- Roof frame of the box where cables enter a robot in an explosive atmosphere. Through it, a technician reaches plugs and a backup cell.
- Datum: the middle of the upper face; x along the robot, y across.
- Closes the top of a steel box, airtight all round: end plates at x ±75, and side walls whose outer faces are at y ±122 and whose tops lie 10 mm below the datum.
- Lid above, on a flat gasket, with M4 screws at x ±58 for y 0, ±48 and ±96, and at x ±20 for y ±96.
- A hand needs at least 90 × 150 mm.
- Air inside at up to 50 mbar must not leak past the screws. IP65.
- 120 a year.

The lid's screws decide the thickness. A thread drilled through would open a leak from the purged room past the gasket, so all fourteen are blind: 6 mm of M4 thread in an 8 mm hole. In 10 mm plate that leaves 2 mm of closed metal below, 1 mm at the drill's point, and the plate fills the height down to the side walls.

The plate is 150 × 244 mm. It fits between the end plates and ends flush with the side walls, which gives an edge to weld along on all four sides. Its thickness also helps the gasket's face to stay flat through welding.

The opening is 100 × 176 mm with R8 corners, larger than the hand needs. It still leaves 8 mm from its edge to the nearest screw centres, so the gasket has an unbroken band inside the screws.

Outline and opening are laser cut from S235, which welds readily; the threads are drilled and tapped afterwards.

CAD program (build123d, mm):

```python
"""Entry top. z = 0 is its lower face, 10 under the datum."""

import math
from collections import namedtuple
from build123d import *

Round = namedtuple("Round", "x y r")         # an outline runs round this circle (r < 0: a hollow)
Corner = namedtuple("Corner", "x y r")       # an outline turns at this point, rounded by r
Spot = namedtuple("Spot", "at out")          # a place on a face, and the way out of that face


def polar(radius, angle, centre=(0, 0)):
    return centre[0] + radius * math.cos(math.radians(angle)), centre[1] + radius * math.sin(math.radians(angle))


def plus(a, b):
    return a[0] + b[0], a[1] + b[1]


def turned(point, angle, centre=(0, 0)):
    return plus(polar(point[0], angle, centre), polar(point[1], angle + 90))


def circle(pcd, count, start=0, centre=(0, 0)):
    return [polar(pcd / 2, start + 360 * k / count, centre) for k in range(count)]


def grid(half_x, half_y, centre=(0, 0), angle=0):
    return [turned((sx * half_x, sy * half_y), angle, centre) for sx, sy in ((-1, -1), (1, -1), (1, 1), (-1, 1))]


def oblong(half_x, half_y, r, centre=(0, 0), angle=0):
    return [Corner(*p, r) for p in grid(half_x, half_y, centre, angle)]


def disc(d, centre=(0, 0)):
    return [Round(*centre, d / 2)]


def near(y, points):
    return [Spot((x, y, z), (0, -1, 0)) for x, z in points]


def above(z, points):
    return [Spot((x, y, z), (0, 0, 1)) for x, y in points]


PITCH = {3: 0.5, 4: 0.7, 5: 0.8, 6: 1, 8: 1.25, 10: 1.5, 12: 1.75, 16: 2}
CLEAR = {3: 3.4, 4: 4.5, 5: 5.5, 6: 6.6, 8: 9, 10: 11, 12: 13.5, 16: 17.5}
HATCH = 330
HATCH_SEAT = 384
PORT_HALF = 99
PORT_MID = 65
DUCT_HALF = 157
DUCT_MID = 78
HATCH_POINTS = circle(358, 8, 22.5)
PORT_POINTS = grid(89, 43, (0, PORT_MID))
DUCT_POINTS = [(y, DUCT_MID + z) for y in (-144, -48, 48, 144) for z in (-62, 62)]
HATCH_DRAINS = circle(260, 2)
VALVE_STEM = 4
VALVE_PORTS = circle(14, 4)
DUCT_INSIDE = 132
GASKET, SQUEEZED, COVER = 2, 1.7, 3
ENTRY_PLATE, ENTRY_FLANGE, ENTRY_END, ENTRY_LENGTH, ENTRY_MID = 8, 7, 6, 150, 92
ENTRY_HALF, ENTRY_FLOOR, ENTRY_TOP, ENTRY_CORNER = 122, 34, 176, 6
ENTRY_OUTLINE = [*oblong(175, 89, 10, (0, ENTRY_MID))[:3], *[Corner(y, z, 10) for y, z in ((140, 181), (125, 196), (-125, 196), (-140, 181), (-175, 181))]]
ENTRY_GLANDS, TRUNK_GLAND = [(-8, 98), (-76, 76)], (60, 76)                     # their cap nuts are in the box, under its lid
ENTRY_POINTS = [(y, ENTRY_MID + z) for y in (-166, 166) for z in (-76, 0, 76)]
ENTRY_POINTS += [(y, z) for y in (-84, 0, 84) for z in (ENTRY_FLOOR - 12, ENTRY_TOP + 10)]
ENTRY_BOX = [Corner(-ENTRY_HALF, ENTRY_FLOOR, ENTRY_CORNER), Corner(ENTRY_HALF, ENTRY_FLOOR, ENTRY_CORNER), Corner(ENTRY_HALF, ENTRY_TOP, 1), Corner(-ENTRY_HALF, ENTRY_TOP, 1)]
ENTRY_WINDOW = oblong(116, 62, 10, (0, 102))
ENTRY_LID, ENTRY_OPENING = oblong(66, 104, 8), oblong(50, 88, 8)
ENTRY_LID_POINTS = [(x, 48 * k) for x in (-58, 58) for k in range(-2, 3)] + grid(20, 96)
RECEPTACLES, EXHAUST, SWITCH = [(-64, 130), (-24, 62), (32, 62)], (0, 142), (84, 62)
BOARD_AT = (66, 126)
BOARD_HOLES = grid(40, 28)
FORK_BOLT_Z = 268
FORK_POINTS = [(x, FORK_BOLT_Z) for x in (-90, -30, 30, 90)]
FORK_LENGTH = 254
FORK_TOP = 347
FORK_PLATE = 10
FORK_PLATE_FOOT = 250
COWL = 122
COWL_PCD = 110
STANDPIPE = 88.9
STANDPIPE_FLANGE = 5
STANDPIPE_PLAY = 0.4
STANDPIPE_HEAD = 102
STANDPIPE_EAR = 7
STANDPIPE_POINTS = circle(COWL_PCD, 4, 45)
COWL_POINTS = circle(COWL_PCD, 4, 75)
ARM_PLATE = (108, 82)
ARM_PLATE_POINTS = grid(47, 34)
STRAP_SCREWS = (0, 40)
STRAP_LENGTH = 114
STRAP_THICK = 6
CLIP_SCREW = -18
CRANK_BRACKET_POINTS = [(140, 125), (190, 150)]
CLAMP_AT = (71, 254)
CLAMP_ANGLE = -25
CLAMP_PLATE = 6
CLAMP_HOLES = (20, 19)
CLAMP_POINTS = grid(*CLAMP_HOLES, CLAMP_AT, CLAMP_ANGLE)
WRIST_RADIUS = 97
WRIST_TOP = -20
WRIST_ROOM = 154
WRIST_FOOT_POINTS = [(-89, -62), (-89, 0), (-89, 58), (-45, 74), (70, 54), (87, 6), (81, -34), (36, -81), (-30, -85)]
TAB_X, TAB_WIDTH, TAB_SCREWS = 196, 28, near(-WRIST_RADIUS, [(196, -34), (196, -60)])
SHEET, RING, RING_WIDTH, LID, LID_SCREW_INSET, RING_THREAD = 2, 10, 14, 4, 9, 6
PLATE_LIP = 3
RIM_SCREW_Z = 16.5
SHELL_CORNER = 10                            # corner radius of the motor housings
SHOULDER_SHELL = [Round(-126, -120, SHELL_CORNER), Round(89, -120, SHELL_CORNER), Round(0, 0, 126)]
ELBOW_SHELL = [Round(18, -60, 105), Round(128, -44, 77), Round(0, 0, 124)]
WRIST_SHELL, WRIST_LENGTH = [Corner(-82, 61, SHELL_CORNER), Corner(-82, -72, SHELL_CORNER), Corner(72, -72, 24), Corner(72, 61, 30)], 126
SIDE_BOX = (92, 62)
HAT, HAT_Y, HAT_FLANGES, HAT_Z, HAT_SCREWS = (-56, 16), -122, (20, 30), 14, (-67, 36)      # beside the wrist housing
WRIST_FOOT = 5
WRIST_NEAR = -72
HAT_FLANGE = 3
HAT_FACE = WRIST_NEAR - SQUEEZED - HAT_FLANGE
WRIST_GLAND = (-20, -98)
MOTOR_GLAND_HOLE, WRIST_GLAND_HOLE = 40.5, 32.5


def tangent(a, b):
    """Heading of the straight that leaves circle a and meets circle b."""
    lean = (b.r - a.r) / math.hypot(b.x - a.x, b.y - a.y)
    return math.atan2(b.y - a.y, b.x - a.x) - math.asin(round(lean) if abs(abs(lean) - 1) < 1e-9 else lean)


def swing(before, after):
    return (after - before + math.pi) % math.tau - math.pi


def rounds(outline, closed=True):
    """An outline, counter-clockwise, as the circles that it runs round."""
    if len(outline) == 1:
        return list(outline)
    bare = [Round(c.x, c.y, 0) if isinstance(c, Corner) else c for c in outline]
    ways = [tangent(a, b) for a, b in zip(bare, bare[1:] + bare[:1])]
    found = []
    for k, c in enumerate(outline):
        if isinstance(c, Corner) and c.r and (closed or 0 < k < len(outline) - 1):
            turn = swing(ways[k - 1], ways[k])
            r, inward = math.copysign(c.r, turn), ways[k - 1] + turn / 2 + math.pi / 2
            found.append(Round(*polar(r / math.cos(turn / 2), math.degrees(inward), c), r))
        else:
            found.append(bare[k])
    return found


Run = namedtuple("Run", "start end centre r heading turn")      # a straight (turn 0) or an arc


def runs(outline, inset=0, closed=True):
    """The straights and arcs of an outline, moved to its left by inset."""
    circles = [Round(c.x, c.y, c.r - inset) for c in rounds(outline, closed)]
    on = lambda c, heading: polar(c.r, math.degrees(heading) - 90, c)
    if len(circles) == 1:
        return [Run(on(circles[0], a), on(circles[0], a + math.pi), circles[0][:2], circles[0].r, a, math.pi) for a in (0, math.pi)]
    pairs = list(zip(circles, circles[1:] + circles[:closed]))
    ways, found = [tangent(a, b) for a, b in pairs], []
    for k, (a, b) in enumerate(pairs):
        found.append(Run(on(a, ways[k]), on(b, ways[k]), None, 0, ways[k], 0))
        if closed or k < len(pairs) - 1:
            after = ways[(k + 1) % len(ways)]
            turn = (after - ways[k]) % math.tau if b.r > 0 else -((ways[k] - after) % math.tau)
            found.append(Run(on(b, ways[k]), on(b, after), b[:2], b.r, ways[k], turn))
    return found


def length_of(run):
    return run.r * run.turn if run.turn else math.dist(run.start, run.end)


def point_on(run, share):
    """Point and heading at that share of a run."""
    heading = run.heading + run.turn * share
    if run.turn:
        return polar(run.r, math.degrees(heading) - 90, run.centre), heading
    return polar(length_of(run) * share, math.degrees(heading), run.start), heading


def along(path, distance):
    distance %= sum(map(length_of, path))
    for run in path:
        if distance <= length_of(run) + 1e-9:
            return point_on(run, distance / length_of(run))
        distance -= length_of(run)


def edges_of(path, z=0):
    return [Edge.make_three_point_arc((*r.start, z), (*point_on(r, 0.5)[0], z), (*r.end, z)) if r.turn else Edge.make_line((*r.start, z), (*r.end, z))
            for r in path if length_of(r) > 1e-6]


def wire(outline, inset=0, z=0):
    if len(outline) == 1:
        return Wire([Edge.make_circle(outline[0].r - inset, Plane((outline[0].x, outline[0].y, z)))])
    return Wire(edges_of(runs(outline, inset), z))


def region(outline, inset=0):
    return Face(wire(outline, inset))


def place(spot, spin=0):
    across = (0, 1, 0) if abs(spot.out[0]) > 0.999 else (1, 0, 0) if abs(spot.out[0]) < 1e-9 else Vector(0, 0, 1).cross(Vector(spot.out)) if abs(spot.out[2]) < 1e-9 else (0, 1, 0)
    return Plane(spot.at, across, spot.out).location * Rot(0, 0, spin)


def turned_solid(profile):
    """A solid of revolution about z through (diameter, z)."""
    return Solid.revolve(Face(Wire.make_polygon([(d / 2, 0, z) for d, z in profile])), 360, Axis.Z)


def bore(spots, *steps, lead=0, over=0):
    """Stepped holes: each step is (diameter, depth under the face). over: they also clear what stands above the face."""
    mouth = steps[0][0] + 2 * lead
    profile, depth = [(0, over), (mouth, over)] + [(mouth, 0)] * bool(over and lead), lead
    for k, (d, to) in enumerate(steps):
        profile += [(d, -depth)] * bool(k or lead) + [(d, -to)]
        depth = to
    tool = turned_solid(profile + [(0, -depth)])
    add([place(s) * tool for s in spots], mode=Mode.SUBTRACT)


def drilled_depth(d, depth):
    return depth + math.ceil(2 * PITCH[d])


def tapped(spots, d, depth, over=0):
    bore(spots, (d, depth), (round(d - PITCH[d], 1), drilled_depth(d, depth)), over=over)


PORT_WINDOW, DUCT_WINDOW = oblong(78, 36, 14, (0, PORT_MID)), oblong(DUCT_INSIDE, 52, 14, (0, DUCT_MID))
WRIST_FOOT_OUTLINE = [Corner(-97, 1 - WRIST_RADIUS, 8), Round(0, 0, WRIST_RADIUS - 1), Round(45, 74, 10), Corner(-97, 84, 8)]
WRIST_LID_Z = WRIST_LENGTH + PLATE_LIP - RIM_SCREW_Z
HAT_LOW, HAT_TOP = near(WRIST_NEAR, [(x, z) for x in HAT_SCREWS for z in (24, 70)]), near(WRIST_NEAR, [(x, WRIST_LID_Z) for x in HAT_SCREWS])
WRIST_WINDOW = oblong(33, 26, 8, (sum(HAT) / 2, 76))


def lid_points(outline, count, first=0):
    path = runs(outline, LID_SCREW_INSET)
    return [along(path, first + k * sum(map(length_of, path)) / count)[0] for k in range(count)]


SHOULDER_LID = [Round(-124, -118, 12), Round(87, -118, 12), SHOULDER_SHELL[2]]
SHOULDER_LID_POINTS = [(-126 + 53.5 * k, -121) for k in range(5)] + [along(runs(SHOULDER_LID, LID_SCREW_INSET), 214 + 67.5 * k)[0] for k in range(1, 9)]
ELBOW_LID_POINTS = lid_points(ELBOW_SHELL, 12, 52)
Flat = namedtuple("Flat", "outline thick windows holes threads", defaults=((), (), ()))


def shrunk(outline, by):
    return [Round(c.x, c.y, c.r - by) for c in rounds(outline)]


def flat(f):
    with BuildPart() as part:
        with BuildSketch():
            add(region(f.outline))
            for window in f.windows:
                add(region(window), mode=Mode.SUBTRACT)
            for d, points in (*f.holes, *f.threads):
                with Locations(*points):
                    Circle(d / 2, mode=Mode.SUBTRACT)
        extrude(amount=f.thick)
    return part.part


SHOULDER_OPENING = [Round(-108, -104, 10), Round(74, -104, 10), Round(0, 0, 126 - SHEET - RING_WIDTH)]
ELBOW_OPENING = shrunk(ELBOW_SHELL, SHEET + RING_WIDTH)
SIDE_BOX_X = -75 - SIDE_BOX[0]
HAT_OUTLINE = [Corner(x, z, 2) for x, z in ((HAT[0] - HAT_FLANGES[0], HAT_Z), (HAT[1] + HAT_FLANGES[1], HAT_Z), (HAT[1] + HAT_FLANGES[1], WRIST_LENGTH), (HAT[0] - HAT_FLANGES[0], WRIST_LENGTH))]
HAT_END = oblong((HAT[1] - HAT[0]) / 2 - SHEET - 0.2, (HAT_FACE - HAT_Y) / 2 - 1.1, 2, (sum(HAT) / 2, (HAT_FACE + HAT_Y) / 2 + 1.1))
HAT_POINTS = [s.at[::2] for s in HAT_LOW + HAT_TOP]
FLATS = {
    "shoulder_ring": Flat(shrunk(SHOULDER_SHELL, SHEET + 0.2), RING, [SHOULDER_OPENING]),
    "shoulder_gasket": Flat(SHOULDER_SHELL, GASKET, [SHOULDER_OPENING], [(CLEAR[4], SHOULDER_LID_POINTS)]),
    "shoulder_lid": Flat(SHOULDER_SHELL, LID, holes=[(CLEAR[4], SHOULDER_LID_POINTS)]),
    "elbow_ring": Flat(shrunk(ELBOW_SHELL, SHEET + 0.2), RING, [ELBOW_OPENING]),
    "elbow_gasket": Flat(ELBOW_SHELL, GASKET, [ELBOW_OPENING], [(CLEAR[4], ELBOW_LID_POINTS)]),
    "elbow_lid": Flat(ELBOW_SHELL, LID, holes=[(CLEAR[4], ELBOW_LID_POINTS)]),
    "side_box_end": Flat(oblong(SIDE_BOX[0] / 2 - 1.1, SIDE_BOX[1] - SHEET - 0.2, 2, (SIDE_BOX_X + SIDE_BOX[0] / 2 + 1.1, 0)), SHEET),
    "wrist_foot": Flat(WRIST_FOOT_OUTLINE, WRIST_FOOT, [shrunk(WRIST_SHELL, SHEET + 1)], [(CLEAR[5], WRIST_FOOT_POINTS)]),
    "wrist_gasket": Flat(WRIST_FOOT_OUTLINE, GASKET, [disc(WRIST_ROOM)], [(CLEAR[5], WRIST_FOOT_POINTS)]),
    "wrist_box_floor": Flat(HAT_END, SHEET),
    "wrist_box_top": Flat(HAT_END, SHEET, holes=[(WRIST_GLAND_HOLE, [WRIST_GLAND])]),
    "wrist_box_flange": Flat(HAT_OUTLINE, HAT_FLANGE, [WRIST_WINDOW], [(CLEAR[4], HAT_POINTS)]),
    "wrist_box_gasket": Flat(HAT_OUTLINE, GASKET, [WRIST_WINDOW], [(CLEAR[4], HAT_POINTS)]),
    "wrist_tab": Flat(oblong(TAB_WIDTH / 2, 33, 2, (TAB_X, WRIST_TOP + HAT_Z - 33)), 3, holes=[(CLEAR[6], [s.at[::2] for s in TAB_SCREWS])]),
    "port_cover": Flat(oblong(PORT_HALF - 2, 51, 4, (0, PORT_MID)), COVER, holes=[(CLEAR[5], PORT_POINTS)]),
    "port_gasket": Flat(oblong(PORT_HALF - 2, 51, 4, (0, PORT_MID)), GASKET, [PORT_WINDOW], [(CLEAR[5], PORT_POINTS)]),
    "hatch": Flat(disc(HATCH_SEAT - 4), COVER, holes=[(CLEAR[6], HATCH_POINTS), (VALVE_STEM, [plus(at, p) for at in HATCH_DRAINS for p in [(0, 0), *VALVE_PORTS]])]),
    "hatch_gasket": Flat(disc(HATCH_SEAT - 4), GASKET, [disc(HATCH + 4)], [(CLEAR[6], HATCH_POINTS)]),
    "duct_gasket": Flat(oblong(DUCT_HALF - 3, 71, 6, (0, DUCT_MID)), GASKET, [DUCT_WINDOW], [(CLEAR[6], DUCT_POINTS)]),
    "entry_plate": Flat(ENTRY_OUTLINE, ENTRY_PLATE, (), [(CLEAR[6], DUCT_POINTS), (MOTOR_GLAND_HOLE, ENTRY_GLANDS), (50.5, [TRUNK_GLAND])], [(5, ENTRY_POINTS)]),
    "entry_top": Flat(oblong(ENTRY_LENGTH / 2, ENTRY_HALF, 1), RING, [ENTRY_OPENING]),
    "entry_gasket": Flat(ENTRY_LID, GASKET, [ENTRY_OPENING], [(CLEAR[4], ENTRY_LID_POINTS)]),
    "entry_lid": Flat(ENTRY_LID, LID, holes=[(CLEAR[4], ENTRY_LID_POINTS)]),
    "entry_flange": Flat(ENTRY_OUTLINE, ENTRY_FLANGE, [ENTRY_WINDOW], [(CLEAR[5], ENTRY_POINTS)]),
    "entry_end": Flat(ENTRY_BOX, ENTRY_END, holes=[(50.5, RECEPTACLES[:1]), (32.5, RECEPTACLES[1:2]), (25.5, RECEPTACLES[2:]), (16.5, [EXHAUST, SWITCH]),
                                                   (4.2, [plus(BOARD_AT, p) for p in BOARD_HOLES])]),
    "standpipe_gasket": Flat(disc(COWL), GASKET, [disc(STANDPIPE + STANDPIPE_PLAY)], [(CLEAR[4], STANDPIPE_POINTS)]),
    "standpipe_foot": Flat(disc(COWL), STANDPIPE_FLANGE, [disc(STANDPIPE + STANDPIPE_PLAY)], [(CLEAR[4], STANDPIPE_POINTS)]),
    "standpipe_head": Flat([c for p in COWL_POINTS for c in (Round(*p, STANDPIPE_EAR), *disc(STANDPIPE_HEAD))], STANDPIPE_FLANGE, [disc(STANDPIPE + STANDPIPE_PLAY)], threads=[(4, COWL_POINTS)]),
    "arm_plate": Flat(oblong(ARM_PLATE[0] / 2, ARM_PLATE[1] / 2, 3), SHEET, holes=[(CLEAR[4], ARM_PLATE_POINTS)]),
    "fork_plate": Flat(oblong(FORK_LENGTH / 2, (FORK_TOP - FORK_PLATE_FOOT) / 2, 4, (0, (FORK_TOP + FORK_PLATE_FOOT) / 2)), FORK_PLATE, holes=[(CLEAR[12], FORK_POINTS)]),
    "sheath_strap": Flat(oblong(STRAP_LENGTH / 2 + 11, 22, 5, (STRAP_LENGTH / 2, -6)), STRAP_THICK, holes=[(CLEAR[6], [(s, 0) for s in STRAP_SCREWS])], threads=[(6, [(STRAP_LENGTH, CLIP_SCREW)])]),
    "sheath_bracket": Flat([*[Round(*p, 16) for p in CRANK_BRACKET_POINTS], *[Round(*CLAMP_POINTS[k], 12) for k in (2, 3, 0)]], CLAMP_PLATE,
                           holes=[(CLEAR[8], CRANK_BRACKET_POINTS), (CLEAR[6], CLAMP_POINTS)]),
}
f = FLATS["entry_top"]
points = ENTRY_LID_POINTS

with BuildPart() as part:
    add(flat(f))
    tapped(above(RING, points), 4, RING_THREAD)

result = part.part
```
